This footrest is trapped between two side frames of a home-assembled stool. Screws elsewhere draw the frames together over the last few millimetres; nothing else is available to hold the rung. Measurements are from its middle.
- Inner faces of the legs at 87.1 mm each way, leaning 7 degrees from square to the axis.
- In each, a flat-floored socket on the axis, 18.5 mm across and 13 mm deep.
- The buyer starts it by hand, with no glue. Once the frames are tight it shouldn't rattle, or roll under a shoe.
- It carries a 400 N foot at any point, and shouldn't feel cold to a bare one.
- Humidity changes with the seasons.
- The stool needs two, so 40,000 a year.

A rung that is tight over the whole socket would fight the screws that close the frames, and a slack one would roll. So each end has two fits. From the tip it is 18.3 mm across, 0.2 mm slack, and slides in by hand. Between 9 and 10 mm from the tip it rises to 18.65 mm, which is 0.15 mm tight, and so it grips only in the outer 3 mm of the socket.

The length is 200.2 mm, floor to floor, so the rung is trapped endways once the frames are closed.

I turn it from 19 mm ash rod, which is warm to the foot. Across 187 mm, between the middles of the sockets, 400 N gives 18.7 Nm and 28 MPa, under a third of ash's strength. A 1 mm lead-in helps the buyer find the socket. How well the grip lasts as the wood dries is to be tested.

CAD program (FreeCAD, mm):

```python
"""Upper cross rung."""

import FreeCAD as App
import Part
from FreeCAD import Vector
from math import cos, radians, tan

FOOTPRINT = 330
SPLAY = 7
LEG = 32
LOWER_CROSS_Z = 175
UPPER_CROSS_Z = 372
RUNG_D = 19
GLUE_FIT, DRY_FIT = 0.1, 0.2  # side members; cross rungs
TIGHT_FIT, GRIP_L = -0.15, 3  # an upper cross rung slides in by hand, and grips only in the socket's mouth, so that it doesn't roll
SOCKET_D, SOCKET_DEPTH, END_PLAY, LEAD_IN = 18.5, 13, 0.5, 1
RUNG_END_L, RUNG_BLEND = 14.5, 2  # each end is turned to its fit
SLOPE = tan(radians(SPLAY))
LEG_HALF = LEG / 2 / cos(radians(SPLAY))
CROSS_ZS = (LOWER_CROSS_Z, UPPER_CROSS_Z)


def leg_at(z):
    """From the stool's middle to a leg's centre line, along x or y, at height z."""
    return FOOTPRINT / 2 - LEG_HALF - z * SLOPE


def leg_face(z):
    """The same to the leg's inner faces."""
    return leg_at(z) - LEG_HALF


def rung_end_d(z):
    return SOCKET_D - (DRY_FIT if z in CROSS_ZS else GLUE_FIT)


def rung_fit(z):
    """The turned end behind its lead-in: distances from the tip, each with its diameter."""
    end, tight, grip = rung_end_d(z), SOCKET_D - TIGHT_FIT, SOCKET_DEPTH - GRIP_L
    if z == UPPER_CROSS_Z:
        return [(LEAD_IN, end), (grip - LEAD_IN, end), (grip, tight), (RUNG_END_L, tight)]
    return [(LEAD_IN, end), (RUNG_END_L, end)]


def rung_length(z):
    """The cross rungs seat on their sockets' floors; the side rungs leave room for glue."""
    return 2 * (leg_face(z) + SOCKET_DEPTH - (0 if z in CROSS_ZS else END_PLAY))


z = UPPER_CROSS_Z

half, end = rung_length(z) / 2, rung_end_d(z) / 2
fit = [(half - back, d / 2) for back, d in reversed(rung_fit(z))]
outline = [(half - RUNG_END_L - RUNG_BLEND, RUNG_D / 2), *fit, (half, end - LEAD_IN), (half, 0)]

points = [Vector(way * x, y, 0) for way in (-1, 1) for x, y in outline[::-way]]
profile = Part.Face(Part.makePolygon(points + points[:1]))
result = profile.revolve(Vector(0, 0, 0), Vector(1, 0, 0), 360)

Part.show(result)
```
